- Seals the round service opening under a robot's base against coolant that stands on the pedestal.
- Datum: centre of the opening, which is 150 mm in diameter.
- Seat: a machined flat round the opening, out to 175 mm.
- Cover: a flat steel disc, 174 mm in diameter and 3 mm thick, held by six M4 screws evenly spaced on a 162 mm circle.
- Nothing stops the cover but this part; the screws are set lightly, at about 0.5 N m.
- Oil and water-based coolant, 0 to 45 °C; opened now and then for service.
- 2,000 a year.

Six light screws, 81 mm apart, must close the whole joint. A ring as wide as the seat would be 12 mm across, and the 3 mm cover would bow off it between the screws. I make the seal a band only 4 mm wide along the cover's edge, so a third of the force squeezes it.

The screws sit inside that band, so each gets an eye of 10.9 mm round a 4.5 mm hole. The eyes end 75.5 mm from the centre, just clear of the opening's edge at 75. Where eye meets band, a 0.5 mm radius avoids a sharp notch that could tear.

The material is solid NBR, which stands oil, in 2 mm sheet. Squeezed by 20% it leaves a seam of 1.6 mm. The flat shape is cut in one stroke with a steel-rule die, a cheap tool for this number.

The part in build123d (millimetres):

```python
"""Floor gasket."""

import math
from build123d import *

GASKET_T = 2
GASKET_W, GASKET_EYE, GASKET_R = 4, 3.2, 0.5      # its width under a steel cover and round a screw, and the radius between the two
CLEAR = {3: 3.4, 4: 4.5, 5: 5.5, 6: 6.6, 8: 9, 10: 12}
FLOOR_COVER_D = 174
FLOOR_CIRCLE = 162


def polar(r, degrees):
    return r * math.cos(math.radians(degrees)), r * math.sin(math.radians(degrees))


def ring(circle, angles, at=(0, 0), start=0):
    """Spots on a bolt circle: a count, or a list of angles."""
    angles = [360 * k / angles for k in range(angles)] if isinstance(angles, int) else angles
    return [(at[0] + u, at[1] + v) for u, v in (polar(circle / 2, start + a) for a in angles)]


FLOOR_SPOTS = ring(FLOOR_CIRCLE, 6)


def gasket(outside, inside, spots, thickness=GASKET_T, hole=CLEAR[4]):
    """A flat gasket between two outlines, with an eye round each screw."""
    with BuildPart() as part:
        with BuildSketch():
            add(outside)
            add(inside, mode=Mode.SUBTRACT)
            with Locations(*spots):
                Circle(hole / 2 + GASKET_EYE)
                Circle(hole / 2, mode=Mode.SUBTRACT)
        extrude(amount=thickness)
    return part.part


outside = Face(Wire.make_circle(FLOOR_COVER_D / 2))
spots = FLOOR_SPOTS
thickness = GASKET_T
width = GASKET_W

def on_eye(edge):
    return any(math.isclose(math.dist(tuple(edge.center())[:2], at), CLEAR[4] / 2 + GASKET_EYE, abs_tol=0.001) for at in spots)
with BuildPart() as part:
    add(gasket(outside, Face(outside.outer_wire().offset_2d(-width)), spots, thickness))
    fillet(part.edges().filter_by(Axis.Z).filter_by(on_eye), GASKET_R)

result = part.part
```
